Needed: the last gear of an actuator's reduction, which turns its ball screw. Stations are measured rearward from the shoulder on the screw.

- Journal 12 mm, with a 4 x 4 x 14 mm key centred at 9.25 mm and standing 1.5 mm proud. A circlip groove starts at 18.5 mm.
- Driving pinion: module 1.5, 12 teeth, profile shift +0.25, 36 mm from the screw's axis, toothed from 6.5 to 19 mm. The gear turns at a third of its speed.
- A 40.5 mm wheel on the pinion's shaft occupies 0.5 to 6.5 mm.
- Torque 12.4 N m at about 120 rpm; a current trip cuts overloads.
- Behind the gear lies a screwed ring with two 4 mm spanner holes at 16 mm radius. It is tightened with the gear already in place.
- Greased for life; 30,000 a year.

A third of the speed means 36 teeth. A shift of -0.25 balances the pinion's and keeps the 36 mm centres. The face is 10.5 mm wide, from 8 to 18.5 mm, inside the pinion's length.

The neighbouring wheel comes within 15.75 mm of the axis, so in front of the teeth there is only a 22 mm hub, 8 mm long. It reaches the shoulder, and the circlip closes the other end. Two 4.2 mm holes at 16 mm radius let the spanner through to the ring behind.

I press and sinter the gear, because teeth, hub and keyway then come from one tool. Drilling, hardening and grinding the bore to 12.02 mm follow. The tooth load is 12.4 / 0.027 = 460 N; with a form factor of 0.35, that is about 83 MPa at the root, modest for hardened sintered steel.

The model, in CadQuery:

```python
"""Output gear."""

import math
import cadquery as cq

JOURNAL_D = 12
SHOULDER_X = -21
KEY_B = 4
KEYWAY_HUB = 1.8
SPANNER_R, SPANNER_PIN = 16, 4  # a pin spanner reaches the retainer through the output gear
OUTPUT_WHEEL = (1.5, 36, -0.25)
BACKLASH = 0.06
OUTPUT_X = -13
OUTPUT_W = 10.5
OUTPUT_HUB_D = 22
OUTPUT_BORE = 12.02


def tan(degrees):
    return math.tan(math.radians(degrees))


def tip_d(gear):
    module, teeth, shift = gear
    return module * (teeth + 2 + 2 * shift)


def toothed(gear):
    """An involute outline of 20 degrees, with a tooth on +x."""
    module, teeth, shift = gear
    pitch, tip = module * teeth / 2, tip_d(gear) / 2
    base, root = pitch * math.cos(math.radians(20)), tip - 2.25 * module
    involute = lambda r: math.tan(math.acos(base / r)) - math.acos(base / r)
    half = (module * (math.pi / 2 + 2 * shift * tan(20)) - BACKLASH) / (2 * pitch) + involute(pitch)
    at = lambda r, angle: (r * math.cos(angle), r * math.sin(angle))
    start = max(root, base)
    radii = [start + (tip - start) * (k / 4) ** 1.5 for k in range(5)]
    foot = half - involute(start)
    outline = cq.Workplane("XY").moveTo(*at(root, -foot))
    for k in range(teeth):
        middle = 2 * math.pi * k / teeth
        rising, falling = [
            [at(r, middle + side * (half - involute(r))) for r in radii] for side in (-1, 1)
        ]
        if root < base:
            outline = outline.lineTo(*rising[0])
        outline = (
            outline.spline(rising[1:], includeCurrent=True)
            .threePointArc(at(tip, middle), falling[-1])
            .spline(falling[-2::-1], includeCurrent=True)
        )
        if root < base:
            outline = outline.lineTo(*at(root, middle + foot))
        outline = outline.threePointArc(
            at(root, middle + math.pi / teeth),
            at(root, middle + 2 * math.pi / teeth - foot),
        )
    return outline.close()


def keyed_bore(length, d=OUTPUT_BORE):
    keyway = (
        cq.Workplane("XY")
        .box(JOURNAL_D / 2 + KEYWAY_HUB, KEY_B + 0.04, length, centered=(False, True, False))
        .edges("|Z")
        .fillet(0.25)
    )
    return cq.Workplane("XY").circle(d / 2).extrude(length).union(keyway)


hub_length = OUTPUT_X - SHOULDER_X

gear = (
    cq.Workplane("XY")
    .circle(OUTPUT_HUB_D / 2)
    .extrude(hub_length)
    .union(toothed(OUTPUT_WHEEL).extrude(OUTPUT_W).translate((0, 0, hub_length)))
    .cut(keyed_bore(hub_length + OUTPUT_W))
    .pushPoints([(SPANNER_R, 0), (-SPANNER_R, 0)])
    .circle(SPANNER_PIN / 2 + 0.1)
    .cutThruAll()
)

result = gear
```
